A 720p camera on a small indoor drone sits behind a clear front window, which must keep out fingers and dust without changing the lens's focus. The window drops from the front into a round seat 7.6 mm across, against a ledge 1.4 mm behind the housing's face that leaves a 5.6 mm opening, and the lens begins 2.3 mm behind that face. It may stand up to 1 mm proud of the face, must take knocks from furniture at 0 to 40 °C, and is made 300,000 times a year.

Knocks rule out a brittle pane, so I use clear polycarbonate, moulded between a polished cavity and a polished core. A dome is stiffer than a flat disc of the same thickness, but a dome with badly matched faces acts as a lens.

The outer radius is 8.3 mm and the wall 1.0 mm. For no optical power the inner radius must be smaller by 1.0 x (1.585 - 1) / 1.585 = 0.37 mm, so it is 7.93 mm. The camera then needs no refocusing.

The dome stands 0.4 mm proud in the middle, while its rim lies about 0.5 mm below the face and is protected there. A flat ring round the 5.6 mm opening rests on the ledge and takes the cement, outside the picture. In the middle the inner face is 1.7 mm clear of the lens.

The rim is 7.5 mm across, 0.1 mm under its seat. One edge has a flat 3.4 mm from the centre for the gate, so that the scar does not touch the seat.

CAD program (build123d, mm):

```python
"""Camera window. Along z from the housing's face inward. The inner face is curved so that the dome has no optical power."""

import math
from build123d import *

WINDOW_D = 7.6
WINDOW_R = 8.3
WINDOW_PROUD = 0.4
WINDOW_WALL, WINDOW_INDEX, APERTURE_D = 1.0, 1.585, 5.6
WINDOW_FLAT = 3.4  # on its lower edge, so that the gate's scar clears the seat
CAMERA_FRONT = 1.4

r, inner = WINDOW_D / 2 - 0.05, WINDOW_R - WINDOW_WALL * (WINDOW_INDEX - 1) / WINDOW_INDEX
on_sphere = lambda radius, apex, x: (x, apex + radius - math.sqrt(radius**2 - x**2))
outside, inside = (0, -WINDOW_PROUD), (0, WINDOW_WALL - WINDOW_PROUD)
rim, edge = on_sphere(WINDOW_R, outside[1], r), on_sphere(inner, inside[1], APERTURE_D / 2)
with BuildPart() as window:
    with BuildSketch(Plane.XZ):
        with BuildLine():
            TangentArc(outside, rim, tangent=(1, 0))
            Polyline(rim, (r, CAMERA_FRONT), (APERTURE_D / 2 + 0.1, CAMERA_FRONT), edge)
            TangentArc(inside, edge, tangent=(1, 0))
            Line(inside, outside)
        make_face()
    revolve(axis=Axis.Z)
    split(bisect_by=Plane((0, WINDOW_FLAT, 0), z_dir=(0, 1, 0)), keep=Keep.BOTTOM)

result = window.part
```
